- Seals the inspection cover on top of a gear housing, so that thrown gear oil stays in and hose water and dust stay out.
- Datum: the middle of the screw pattern.
- Housing below: a flat milled seat round an opening of 184 x 70 mm, whose middle lies 0.5 mm behind the datum.
- Cover above: a flat milled face, 226 x 110 mm, with 6 mm corners.
- Eight M8 screws pass through, at 34.5 and 103.5 mm to either side and 45 mm to front and rear. They draw the faces together to a gap of 0.8 mm.
- The joint is static. It meets warm mineral oil, and is opened now and then for inspection.
- Quantity: 3,000 a year.

The joint is flat and static and has mineral oil on one side, so a plain sheet of NBR does the work: this rubber withstands the oil. A steel-rule die cuts outline, window and holes in one stroke.

The sheet is 1 mm thick. In the 0.8 mm gap it is squeezed by a fifth, which lets it follow the milled faces.

The outline matches the cover at 226 x 110 mm, and the window matches the opening at 184 x 70 mm. That leaves bands 20 mm wide along the long sides and 21 mm at the ends. The eight 9 mm holes clear the M8 screws. Along the long sides, 5.5 mm of rubber remains between the middle holes and the window, and as much outside them. The narrowest web, 5 mm, lies between the corner holes and the ends. The oil therefore meets a closed band of rubber before it reaches a screw.

CAD program (CadQuery, mm):

```python
"""Cover gasket."""

import cadquery as cq

GASKET = 1
THREADS = {5: (0.8, 5.5, 8), 6: (1, 6.6, 10), 8: (1.25, 9, 13), 12: (1.75, 13.5, 18), 16: (2, 17.5, 24)}
THROAT = (184, 70, 106.5)
THROAT_R = 8
COVER = (226, 110)
COVER_R = 6
COVER_PITCH = (69, 90)
COVER_HOLES = [((k - 1.5) * COVER_PITCH[0], side * COVER_PITCH[1] / 2) for side in (-1, 1) for k in range(4)]


def rounded(length, width, radius, thickness):
    return cq.Workplane("XY").rect(length, width).extrude(thickness).edges("|Z").fillet(radius)


outline = rounded(*COVER, COVER_R, GASKET).cut(rounded(*THROAT[:2], THROAT_R, GASKET))
holes = cq.Workplane("XY").pushPoints(COVER_HOLES).circle(THREADS[8][1] / 2).extrude(GASKET)

result = outline.cut(holes)
```
